A portable ball launcher's battery slides in from the right onto two rails, and this piece must guide it and keep it from jumping when the parcel is dropped. Zero height is the top of four screw bosses with 2.4 mm pilot holes; the rails stand 4 mm higher. The pack measures 72 mm in the sliding direction, 84 mm across and 48 mm high, and weighs 480 g. Lengths count from its inner end: the bosses are at 12 and 38 mm, 51 mm to each side of its centre line, and a plug 10.5 mm wide stands on its top at 64 mm and must stay reachable. Another part begins 3.8 mm beyond the inner end. Allow for a 50 g shock, 235 N upward. A side cover closes the outer end. 10,000 a year.

A box open below and at the outer end does both jobs, because the rails are already its floor. It is moulded in PC-ABS, which is tough under shock; the two open sides let core and cavity meet without a slide.

The walls are 2 mm thick. Inside, the box is 86.8 mm wide at its foot and narrows by 1° a side, so the pack enters easily and has about 0.5 mm at each side under the roof. The roof clears it by 0.4 mm, which gives it little room to gather speed in a drop.

The inner wall ends 3 mm beyond the pack, within the 3.8 mm that are free. The roof stops 49 mm along the pack, well before the plug at 64 mm.

A 2.4 mm flange, 114 mm across, reaches the four bosses. In the 50 g shock the pack pushes at its middle, 36 mm from the inner end, so the outer two screws take nearly all of it: 235 × (36 − 12)/(38 − 12) = 217 N, or 108 N each. The inner two hold 9 N each.

The part in FreeCAD (millimetres):

```python
"""Battery hood. Open below and toward the side cover, at +x; the pack slides in on the rails.

The tops of the screw bosses lie at z = 36, the pack's inner end at x = 76 and its centre line at y = 13.
"""

import math
import FreeCAD as App
import Part
from FreeCAD import Vector

WALL = 2.4
SCREW_HOLE = 3.4
COVER_Y = 13
DECK_BOSS_Z = 36
PACK, PACK_X, PACK_Z = (72, 84, 48), 76, 40
HOOD_SCREWS = [(x, COVER_Y + v) for x in (88, 114) for v in (-51, 51)]


def oblong(w, h, r, at, z):
    """Wire of a rectangle with rounded corners, centred on at, at height z."""
    x0, x1 = at[0] - w / 2, at[0] + w / 2
    y0, y1 = at[1] - h / 2, at[1] + h / 2
    k = r * (1 - math.sqrt(0.5))

    def line(xa, ya, xb, yb):
        return Part.LineSegment(Vector(xa, ya, z), Vector(xb, yb, z)).toShape()

    def arc(xa, ya, xm, ym, xb, yb):
        return Part.Arc(Vector(xa, ya, z), Vector(xm, ym, z), Vector(xb, yb, z)).toShape()

    return Part.Wire([
        line(x0 + r, y0, x1 - r, y0),
        arc(x1 - r, y0, x1 - k, y0 + k, x1, y0 + r),
        line(x1, y0 + r, x1, y1 - r),
        arc(x1, y1 - r, x1 - k, y1 - k, x1 - r, y1),
        line(x1 - r, y1, x0 + r, y1),
        arc(x0 + r, y1, x0 + k, y1 - k, x0, y1 - r),
        line(x0, y1 - r, x0, y0 + r),
        arc(x0, y0 + r, x0 + k, y0 + k, x0 + r, y0),
    ])


HOOD_ROOF = PACK_Z + PACK[2] + 0.4


def hood_room(grow=0.0):
    w, h, r = 100, PACK[1] + 2.8 + 2 * grow, 2.5 + grow
    at = (PACK_X + 49 - grow, COVER_Y)
    top = HOOD_ROOF + grow
    inset = (top - DECK_BOSS_Z) * math.tan(math.radians(1))
    solid = Part.makeLoft([
        oblong(w, h, r, at, DECK_BOSS_Z),
        oblong(w - 2 * inset, h - 2 * inset, r - inset, at, top),
    ], True, True)
    roof_edges = [e for e in solid.Edges if e.CenterOfMass.z > top - 0.01]
    return solid.makeFillet(1 + grow, roof_edges)


def hood_end():
    top, height = HOOD_ROOF + 3, 60
    lean = height * math.tan(math.radians(3.5))
    y = COVER_Y - 100
    profile = Part.makePolygon([
        Vector(125, y, top),
        Vector(225, y, top),
        Vector(225, y, top - height),
        Vector(125 + lean, y, top - height),
        Vector(125, y, top),
    ])
    return Part.Face(profile).extrude(Vector(0, 200, 0))


flange = Part.Face(oblong(44, 114, 4, (102, COVER_Y), DECK_BOSS_Z)).extrude(Vector(0, 0, WALL))
part = hood_room(2).fuse(flange).removeSplitter()
part = part.cut(hood_room()).cut(hood_end())
for x, y in HOOD_SCREWS:
    part = part.cut(Part.makeCylinder(SCREW_HOLE / 2, WALL, Vector(x, y, DECK_BOSS_Z)))

result = part.removeSplitter()
Part.show(result)
```
